- In a screw lift, this part stands on the travelling nut, pushes the platform up and keeps dirt off the screw.
- Datum: top of the nut's flange, platform down. Stroke 70 mm, hard stops 5 mm beyond each end.
- Nut: flange 80 mm across, spigot 43.95 mm standing 20 mm up, four M6 threads on 68 mm.
- An M8 wear switch rises from the nut at 34 mm radius, 22.5° clockwise of an M6 thread; its locknut, 13 mm across flats, tightens on top of this part's flange. In some corners the nut sits half a turn round.
- Inside: the screw's end washer, 40 mm across, reaches 101 mm up and its 16 mm screw head 111 mm; both come 5 mm closer at the lower stop.
- Platform seat at 130 mm, with a 22 mm locating bore, held by two M8 screws at 19 mm radius, 90° apart, each in line with an M6 thread; whichever way the nut is turned, the wear switch stands outside the quarter between them.
- A felt ring of 52 mm bore wipes the outside.
- Limit switches face the part 45 mm from the axis, range 4 mm. The upper one, 81 mm up, trips 1 mm past full stroke.
- Load 5.8 kN down. 120 a year.

Felt ring and nut spigot settle the diameters: 52 mm outside and 44 mm inside. The 4 mm wall carries 5,800/603 = 10 MPa. It is turned from C45 bar, closed at the top so that no dirt falls on the screw.

The bore is 107 mm deep, with a 22 mm pocket 10 mm deeper for the screw head. That leaves 1 mm over washer and head at the lower stop. The two M8 threads lie outside the pocket, where the roof is 23 mm thick.

The foot flange is 86 mm across, 3 mm more in radius than the nut. The limit switches see it at 2 mm, while the nut stays out of their range at 5 mm. Its 10 mm thickness puts its upper edge at the upper switch 1 mm past full stroke.

Two 9 mm holes opposite each other pass the wear switch whichever way the nut is turned. A 20 mm spigot with a lead-in finds the platform's seat, with 1 mm of float each way.

The part in CadQuery (millimetres):

```python
"""Nut tube."""

import math
import cadquery as cq


def ring(diameter, count, start=0):
    turns = [math.radians(start + 360 * k / count) for k in range(count)]
    return [(diameter / 2 * math.cos(t), diameter / 2 * math.sin(t)) for t in turns]


PITCH = {3: 0.5, 4: 0.7, 5: 0.8, 6: 1, 8: 1.25, 10: 1.5, 12: 1.75}
CORE = {3: 2.5, 4: 3.3, 5: 4.2, 6: 5, 8: 6.8, 10: 8.5, 12: 10.2}
CLEAR = {3: 3.4, 4: 4.5, 5: 5.5, 6: 6.6, 8: 9, 10: 11, 12: 13.5}
DECK_Z = 230
STROKE = 70
OVERRUN = 5
SHOULDER_Z = 97
NUT_L = 42
NUT_D = 44
NUT_FLANGE = 22
NUT_HOLES = ring(68, 4, 45)
SAFETY_L = 21
WEAR_GAP = 3
WEAR_SWITCH_AT = ring(68, 2, 22.5)
SAFETY_Z = SHOULDER_Z + OVERRUN
NUT_Z = SAFETY_Z + SAFETY_L + WEAR_GAP
SCREW_TOP = NUT_Z + NUT_L + STROKE + OVERRUN
TUBE_D, TUBE_FLANGE_D, TUBE_FLANGE, SPIGOT_D, SPIGOT_H, TUBE_THREAD = 52, 86, 10, 20, 6, 14
HEAD_ROOM_D, HEAD_ROOM = 22, 10  # in a tube's roof, for the washer's screw
TUBE_HOLES = ring(38, 4, 45)[:2]  # for the platform's two screws, 90 degrees apart
WASHER_T = 6
CENTRE_HOLE = 5
LEAD_IN = 2
PLATFORM_Z = 540
PLATFORM_T = 3
FRAME_H = 30
FRAME_Z = PLATFORM_Z - PLATFORM_T
BEARER_T = FRAME_H
BEARER_Z = FRAME_Z - BEARER_T
FACING = 1
FACED_Z = BEARER_Z + FACING
EDGE = 0.5
CHAMFER = 1
TUBE_L = FACED_Z - DECK_Z - NUT_Z - NUT_FLANGE
TUBE_BORE_L = SCREW_TOP + WASHER_T + OVERRUN + 1 - NUT_Z - NUT_FLANGE
NUT_TUBE = [(NUT_D, 0, CHAMFER), (TUBE_FLANGE_D, 0, EDGE), (TUBE_FLANGE_D, TUBE_FLANGE, EDGE), (TUBE_D, TUBE_FLANGE), (TUBE_D, TUBE_L, CHAMFER),
            (SPIGOT_D, TUBE_L), (SPIGOT_D, TUBE_L + SPIGOT_H, LEAD_IN), (CENTRE_HOLE, TUBE_L + SPIGOT_H),
            (0, TUBE_L + SPIGOT_H - CENTRE_HOLE / 2), (0, TUBE_BORE_L + HEAD_ROOM), (HEAD_ROOM_D, TUBE_BORE_L + HEAD_ROOM),
            (HEAD_ROOM_D, TUBE_BORE_L), (NUT_D, TUBE_BORE_L)]


def corners(outline):
    """A turned outline as (radius, height) points, with its chamfers."""
    points, out = [cq.Vector(p[0] / 2, p[1]) for p in outline], []
    for k, (here, row) in enumerate(zip(points, outline)):
        nearby = (points[k - 1], points[(k + 1) % len(points)])
        out += [here + (other - here).normalized() * row[2] for other in nearby] if len(row) > 2 else [here]
    return [(round(p.x, 4), round(p.y, 4)) for p in out]


def drilled(part, z, points, diameter, depth):
    """Holes that go down into the part from height z."""
    return part.copyWorkplane(cq.Workplane("XY", origin=(0, 0, z))).pushPoints(points).hole(diameter, depth)


def tapped(part, z, points, size, depth):
    part = drilled(part, z, points, size, depth)
    return drilled(part, z, points, CORE[size], depth + 3 * PITCH[size])


tube = cq.Workplane("XZ").polyline(corners(NUT_TUBE)).close().revolve(360, (0, 0), (0, 1))
tube = drilled(tube, TUBE_FLANGE, NUT_HOLES, CLEAR[6], TUBE_FLANGE)
tube = drilled(tube, TUBE_FLANGE, WEAR_SWITCH_AT, CLEAR[8], TUBE_FLANGE)
tube = tapped(tube, TUBE_L, TUBE_HOLES, 8, TUBE_THREAD)

result = tube
```
